In the gearbox of a robot vacuum's main brush, two intermediate shafts take the motor's 9,500 rpm down by 8:1, and one gear should serve on both. The motor's pinion has 12 teeth and the brush's gear 24, both of module 0.6 with 20° flanks. From the motor on, the shafts are 12.6, 13.5 and 11.7 mm apart. Each intermediate shaft is a fixed steel pin of 2 mm between two bosses, 4.4 mm across and 6.5 apart, in a greased case with a clear diameter of 20.2 mm. Every stage has a 3 mm face, with 0.3 mm between neighbouring stages. A jammed brush puts 0.11 N m on the last gear. With two to a robot, that makes 120,000 a year.

The shaft distances settle the teeth. 12.6 mm at module 0.6 means 42 teeth in all, so a wheel of 30; 11.7 means 39, so a pinion of 15. Those two also fit the middle distance, 45 × 0.3 = 13.5, and the ratios multiply to 2.5 × 2 × 1.6 = 8. One mould therefore serves both shafts.

Wheel and pinion are one acetal moulding, 6.3 mm high, which leaves 0.2 between the bosses. It runs on its pin in a 2.08 mm bore. The pinion's teeth are shifted outward and the wheel's inward by 0.3 module, which thickens the small teeth; all roots are fully rounded.

The worst mesh carries 110 / 7.2 = 15 N, or about 24 MPa at the root with a form factor of 0.35. A 1.4 mm deep recess in the wheel's face leaves a 1.6 mm web, so that it shrinks evenly.

The part in CadQuery (millimetres):

```python
"""Roller gear."""

import math
import cadquery as cq

PLAY = 0.3
ROLLER_STAGES = [(0.6, 12, 30, 3), (0.6, 15, 30, 3), (0.6, 15, 24, 3)]
SHIFT, BACKLASH, PIN_D, PIN_BOSS = 0.3, 0.1, 2, 4.4


def polar(r, angle):
    return r * math.cos(math.radians(angle)), r * math.sin(math.radians(angle))


def teeth(module, count, shift, z=0):
    """Involute teeth of 20 degrees with fully rounded roots, one of them on +x."""
    pitch, alpha = module * count / 2, math.radians(20)
    base, tip, root = pitch * math.cos(alpha), pitch + module * (1 + shift), pitch - module * (1.25 - shift)
    start = max(base, root + 0.5 * module)
    middle = (start + tip) / 2

    def half(r):
        roll = math.acos(min(base / r, 1))
        return math.degrees((math.pi / 2 + 2 * shift * math.tan(alpha) - BACKLASH) / count + math.tan(alpha) - alpha - math.tan(roll) + roll)

    outline = cq.Workplane("XY", origin=(0, 0, z)).moveTo(*polar(start, -half(start)))
    for k in range(count):
        angle = 360 * k / count
        outline = (
            outline
            .threePointArc(polar(middle, angle - half(middle)), polar(tip, angle - half(tip)))
            .lineTo(*polar(tip, angle + half(tip)))
            .threePointArc(polar(middle, angle + half(middle)), polar(start, angle + half(start)))
            .threePointArc(polar(root, 360 * (k + 0.5) / count), polar(start, 360 * (k + 1) / count - half(start)))
        )
    return outline.close()


def compound(driven, driving):
    """The wheel of one stage with the pinion of the next on it; it runs on a steel pin."""
    root = driven[0] * (driven[2] / 2 - 1.25 - SHIFT)
    wheel = teeth(driven[0], driven[2], -SHIFT).extrude(driven[3])
    pocket = cq.Workplane("XY").circle(root - 1.5).circle((PIN_BOSS + 1) / 2).extrude(driven[3] - 1.6)
    pinion = teeth(driving[0], driving[1], SHIFT, driven[3]).extrude(driving[3] + PLAY)
    return (
        wheel.cut(pocket)
        .union(pinion)
        .faces(">Z").workplane(origin=(0, 0, 0))
        .hole(PIN_D + 0.08)
    )


result = compound(*ROLLER_STAGES[:2])
```
